- Holds a gearmotor in a field robot's body and lets its toothed belt be tightened.
- Datum: the output shaft's axis; x level, y up.
- Gearbox: 90 mm square flange with an 80 mm pilot 4 mm high; four M6 threads on a 100 mm circle, at 45 degrees.
- Supports: four round posts, 22 mm across, tapped M8 in their ends, at x = ±68 and y = -34 and 28.
- Stay: a fixed 4 mm sheet on the gearbox's side, clamped by the two screws at x = 68; it takes much of the belt's pull.
- Belt: pulls straight down with up to 3.1 kN, 33 mm in front of the gearbox's flange. It needs about 3 mm of adjustment up and down.
- Room: 100 mm each way from the axis. The pulley begins 14 mm in front of the flange.
- Inside a dry body; 40 a year.

Adjustment, a true centre and stiffness are all this part has to give, and a flat plate gives them. It is laser cut from 8 mm 6061-T6 and tumbled; only the gearbox's screw holes are drilled.

The belt's pull tips the gearbox with 3.1 kN x 33 mm = 102 N m. Posts 62 mm apart in height answer with about 0.8 kN each. Acting 23 mm from the flange's edge, that bends a strip some 40 mm wide to roughly 44 MPa, well within this alloy. At 8 mm the plate also stays 6 mm clear of the pulley.

An 80.3 mm bore centres the gearbox. Four upright slots, 9 mm wide with 6 mm between their end centres, let the motor move 3 mm up or down before its M8 screws are tightened.

The outline, 162 x 114 mm, reaches 2 mm past the posts, so they bear on full metal.

The part in CadQuery (millimetres):

```python
"""Motor plate."""

import math
import cadquery as cq

MOTOR_POST_D, MOTOR_PLATE_T = 22, 8
MOTOR_POSTS = [(x, y) for x in (-68, 68) for y in (-34, 28)]
MOTOR_SLOT = 6
GEARBOX_D = 90
GEARBOX_PILOT = 80
GEARBOX_PCD = 100
CLEAR = {3: 3.4, 4: 4.5, 5: 5.5, 6: 6.6, 8: 9}


def polar(r, angle):
    return (r * math.cos(math.radians(angle)), r * math.sin(math.radians(angle)))


def circle(pcd, count, start=45):
    return [polar(pcd / 2, start + 360 * k / count) for k in range(count)]


plate = (
    cq.Workplane("XY")
    .rect(2 * MOTOR_POSTS[-1][0] + MOTOR_POST_D + 4, GEARBOX_D + 24)
    .extrude(MOTOR_PLATE_T)
    .edges("|Z")
    .fillet(12)
)
cuts = (
    cq.Workplane("XY")
    .circle(GEARBOX_PILOT / 2 + 0.15)
    .pushPoints(MOTOR_POSTS)
    .slot2D(MOTOR_SLOT + CLEAR[8], CLEAR[8], 90)
    .pushPoints(circle(GEARBOX_PCD, 4))
    .circle(CLEAR[6] / 2)
    .extrude(MOTOR_PLATE_T)
)

result = plate.cut(cuts)
```
